Wanted: the closed left hand of a toy robot. It holds nothing and doesn't move, but it is the outermost piece of the arm and meets the floor and furniture first.

- The forearm ends in a flat wrist face, 10 mm wide and 13.2 mm high.
- From the middle of that face stands a tenon 6 mm wide, 9.2 mm high and 2.9 mm long. The hand must sit on it squarely and for good.
- The back of the hand faces outward, away from the body, and the thumb lies on top.
- If the arm is forced round in its swing, the shoulder gives way at 35 mN m, which is 0.6 N at the hand.
- A child can grip the toy by it, so no sharp edges.
- 100,000 a year.

In the direction of its swing the arm yields at 0.6 N, so knocks, a child's grip and looks decide. ABS suits all three and bonds well to an arm of the same plastic.

The hand goes over the tenon with a pocket of 6.1 × 9.3 mm, 3 mm deep. That leaves 0.05 mm a side for the bond and 0.1 mm at the end, so the wrist faces close. The oblong shape stops it from turning.

A solid hand would sink, so the core goes on past the pocket to 7.8 mm, a little narrower, with bevelled corners. That leaves 1.2 mm at the groove between the fingers. The fingers themselves stay 3 to 5 mm thick there and may still sink a little. So may the back of the hand, which is just over 4 mm thick beside the core, and the thumb with 3.5 mm.

The fingers are two blocks, each with a knuckle. The groove between them widens from 1 to 1.4 mm toward the tips, so its steel draws along the same line as the core, but toward the tips, and needs no slide. A plate on the outer side forms the back of the hand, and a thicker step on top forms the thumb. The mould parts 0.3 mm from the wrist face. The line runs round the hand's rim and stays in reach, for the rim stands out past the forearm by 2.2 mm at the back of the hand and 1.5 mm at the thumb.

Left square, this rim and the edges along the fingers, the thumb and the back of the hand would miss the need for no sharp edges. So all outer edges are bevelled: by 0.3 mm round the rim and at the fingertips, 0.3 × 0.6 mm along the fingers, 0.5 mm on the knuckles, 0.8 mm on the back of the hand and 1 mm on the thumb. None is then sharper than 115°. At the rim the core's half of the mould forms the bevel, so the line lies 0.3 mm toward the fingers, and it must be free of flash.

The part in CadQuery (millimetres):

```python
"""Left fist."""

import math
import cadquery as cq

SIDES = (1, -1)
DRAFT = 1
GLUE = 0.05


def rect(u0, u1, v0, v1, corner=0):
    """A rectangle, with its corners cut off by corner."""
    (u0, u1), (v0, v1), c = sorted((u0, u1)), sorted((v0, v1)), corner
    if not c:
        return [(u0, v0), (u1, v0), (u1, v1), (u0, v1)]
    return [(u0 + c, v0), (u1 - c, v0), (u1, v0 + c), (u1, v1 - c), (u1 - c, v1), (u0 + c, v1), (u0, v1 - c), (u0, v0 + c)]


def centred(width, height, at=(0, 0), corner=0):
    return rect(at[0] - width / 2, at[0] + width / 2, at[1] - height / 2, at[1] + height / 2, corner)


def inset(outline, by):
    """The outline with every side moved inward."""
    corners = [complex(*p) for p in outline]
    sides = list(zip(corners, corners[1:] + corners[:1]))
    inward = 1j if sum((a.conjugate() * b).imag for a, b in sides) > 0 else -1j
    normals = [inward * (b - a) / abs(b - a) for a, b in sides]
    moved = [p + by * (m + n) / (1 + (m.conjugate() * n).real) for p, m, n in zip(corners, normals[-1:] + normals, normals)]
    return [(p.real, p.imag) for p in moved]


def faceted(sections):
    """A loft with flat facets through sections (y, outline), whose sides are parallel."""
    rings = [[cq.Vector(u, y, v) for u, v in outline] for y, outline in sections]
    walls = [(a[k - 1], a[k], b[k], b[k - 1]) for a, b in zip(rings, rings[1:]) for k in range(len(a))]
    faces = [cq.Face.makeFromWires(cq.Wire.makePolygon(corners, close=True)) for corners in (rings[0], rings[-1], *walls)]
    return cq.Workplane(obj=cq.Solid.makeSolid(cq.Shell.makeShell(faces)))


def pad(outline, start, end, bevel):
    """The outline at start, extruded along -y to end with draft and a bevel."""
    slope = math.tan(math.radians(DRAFT))
    section = lambda y, more=0: (y, inset(outline, more + slope * (start - y)))
    return faceted([section(start), section(end + bevel), section(end, bevel)])


WRIST_TENON = (3, 4.6)
EDGE = 0.3  # bevel round the rim at the wrist and on the fingers


def from_wrist(outline, end, bevel):
    """A pad along -y, whose rim at the wrist is bevelled too. The mould parts at the foot of that bevel, and the draft starts there."""
    section = lambda y, more=0: (y, inset(outline, more - math.tan(math.radians(DRAFT)) * (y + EDGE)))
    return faceted([(0, inset(outline, EDGE)), section(-EDGE), section(end + bevel), section(end, bevel)])


def skin_fist():
    """From the wrist, along -y."""
    fist = from_wrist(rect(-4.6, 5.6, -6.6, 6.6), -9, 0.7)  # its end stays under the fingers' slope
    for s in SIDES:  # two fingers, each with its knuckle
        finger = [(0, -4.8, 0.3, 6.9, EDGE), (-EDGE, -4.8, 0.3, 6.9, 0), (-8.2, -4.7, 0.45, 6.8, 0), (-10.6, -3.2, 0.6, 5.9, 0), (-11.5, 0.9, 0.7, 5.5, 0), (-11.8, 2.2, 0.7, 5.4, EDGE)]
        # the corners are cut twice as far along x, for the fingertips slope that way
        fist = fist.union(faceted([
            (y, inset([(2 * u, v) for u, v in rect(x / 2, 2.7 + y / 120, s * inner, s * outer, EDGE)], by))
            for y, x, inner, outer, by in finger
        ]))
        fist = fist.union(pad(centred(3.2, 2.8, (3.4, s * 3.2), 0.5), -10, -12.9, 0.5))
    fist = fist.union(from_wrist(rect(4.2, 7.2, -7.8, 7.8, 0.8), -10.4, 0.8))  # back of the hand
    return fist.union(from_wrist(rect(-5.15, 1.4, 5, 8.1, 1), -7.4, 1))  # thumb


x, z = WRIST_TENON
result = (
    skin_fist()
    .cut(cq.Workplane("XZ", origin=(0, 0.1, 0)).rect(2 * (x + GLUE), 2 * (z + GLUE)).extrude(3.1))
    .cut(pad(rect(-x + 0.3, x, -z, z), -2.9, -7.8, 1))
)
```
